- Holds down a battery that is slid in and out lengthwise beneath it; the strap itself stays in place.
- Datum: the flat that the strap stands on, at the battery's centre line; y across, z up.
- Battery: 130 mm wide, from z = 13 to 93, weighing 2.7 kg.
- M4 threads under the flat at y = ±78; the flat ends at y = ±86.
- Room: bearing housings begin at y = ±88. The battery's plugs begin 20 mm behind the rear strap's centre line.
- Load: 80 N upward in a 3 g jolt, shared by two straps. Their centre lines lie 60 mm ahead of the battery's middle and 30 mm behind it.
- Dry, inside the chassis.
- Ten are needed a year.

The strap stays put while the battery moves, so it has to be a stiff bridge and not a belt. I fold it from a 1.5 mm strip of 5052, laser-cut, with four bends and a foot at each end.

Inside, it leaves 0.8 mm at each side of the battery and 0.8 above. That is enough to slide past, and too little for the pack to build up speed in a jolt.

At 25 mm wide it clears the plugs by 7.5 mm. The rear strap lies nearer the battery's middle and takes the larger share of the load, 80 x 60 / 90 = 53 N. Spread over the 131.6 mm span, that bends the crown by 53 x 131.6 / 8 = 872 N mm, or 93 MPa in a section of 9.4 mm³. 5052-H32 holds that without taking a set.

The feet end with the flat at y = ±86, each with one 4.5 mm hole. The piece is tumbled, because a hand works at the plugs close beside it.

CAD program (CadQuery, mm):

```python
"""Battery strap."""

import cadquery as cq

FLOOR_Z = 90
SKIN = 1.5
SILL_Z = 105
FLOOR_TOP = FLOOR_Z + SKIN
BATTERY = (170, 130, 80)
BATTERY_PLAY = 0.8
BATTERY_TRAY_W = 172
STRAP_W = 25
STRAP_Y = 78
BATTERY_Z = SILL_Z + 1
STRAP_Z = BATTERY_Z + BATTERY[2] + BATTERY_PLAY
CLEAR = {3: 3.4, 4: 4.5, 5: 5.5, 6: 6.6, 8: 9}  # ISO 273
SIDES = (-1, 1)


leg, foot, top = BATTERY[1] / 2 + BATTERY_PLAY, BATTERY_TRAY_W / 2, STRAP_Z - FLOOR_TOP - SKIN
near = [(-foot, 0), (-leg, 0), (-leg, top), (leg, top), (leg, 0), (foot, 0)]
far = [
    (foot, SKIN),
    (leg + SKIN, SKIN),
    (leg + SKIN, top + SKIN),
    (-leg - SKIN, top + SKIN),
    (-leg - SKIN, SKIN),
    (-foot, SKIN),
]
strap = cq.Workplane("YZ").polyline(near + far).close().extrude(STRAP_W / 2, both=True)

# the bends: SKIN radius inside, twice that outside
bends = [
    (leg, 0, 2 * SKIN),
    (leg + SKIN, SKIN, SKIN),
    (leg, top, SKIN),
    (leg + SKIN, top + SKIN, 2 * SKIN),
]
for s in SIDES:
    for y, z, r in bends:
        strap = strap.edges(cq.selectors.NearestToPointSelector((0, s * y, z))).fillet(r)

holes = cq.Workplane("XY").pushPoints([(0, s * STRAP_Y) for s in SIDES]).circle(CLEAR[4] / 2).extrude(3)
result = strap.cut(holes)
```
